- Sets the distance between the inner rings of two bearings in a drone's rotor hub.
- Bearings: type 6001, 12 mm bore. Taking the lower one's top face as zero, the upper one's underside is at 16 mm.
- A 12 mm shaft runs through.
- Round it stands a fixed aluminium sleeve, 25 mm inside, which spaces the outer rings by the same 16 mm.
- An end screw clamps rings and spacer with about 4 kN.
- It turns with the shaft at up to 4,430 rpm, warmed by the motor.
- Needed: 8,000 a year.

Length is what counts. If this sleeve is shorter than the fixed one, the end screw loads the balls against each other; if it is longer, they are loaded the other way. I turn it from 6061-T6 tube and face it to the other sleeve's 16 mm. Both being aluminium, they grow alike as the motor warms.

The bore is 12.2 mm, so it slides over the shaft and leaves the centring to the bearings. The outside is 15.5 mm: it bears only on the inner rings and stays almost 5 mm clear of the fixed sleeve all round.

With the outer edges broken by 0.3 mm, 57 mm² of end face remains. The clamp gives 4,000 / 57 = 70 MPa, about a quarter of the alloy's yield, so steel would only add weight.

The part in build123d (millimetres):

```python
"""Inner spacer. The lower bearing's top face, zero in the brief, is at z = 42 here; z runs up toward the upper bearing."""

from functools import cache
from build123d import *

BEARING = (12, 28, 8)
BEARING_Z = (34, 58)
INNER_SPACER = (15.5, 12.2)


def flat(points, at=Plane.XY):
    return at * Face(Wire.make_polygon([(*p, 0) for p in points]))


def spun(profile, axis=Axis.Z):
    """The profile of (radius, station) points, revolved about Z or X."""
    face = flat(profile, Plane.XZ) if axis == Axis.Z else flat([(s, -r) for r, s in profile], Plane.XZ)
    return Solid.revolve(face, 360, axis)


def ring(outer, bore, z0, z1, edge=0):
    """A sleeve along Z, its outer edges broken."""
    r = outer / 2
    side = [(r - edge, z0), (r, z0 + edge), (r, z1 - edge), (r - edge, z1)] if edge else [(r, z0), (r, z1)]
    return spun([(bore / 2, z0), *side, (bore / 2, z1)])


@cache
def make_inner_spacer():
    with BuildPart() as spacer:
        add(ring(*INNER_SPACER, BEARING_Z[0] + BEARING[2], BEARING_Z[1], 0.3))
    return spacer.part


result = make_inner_spacer()
```
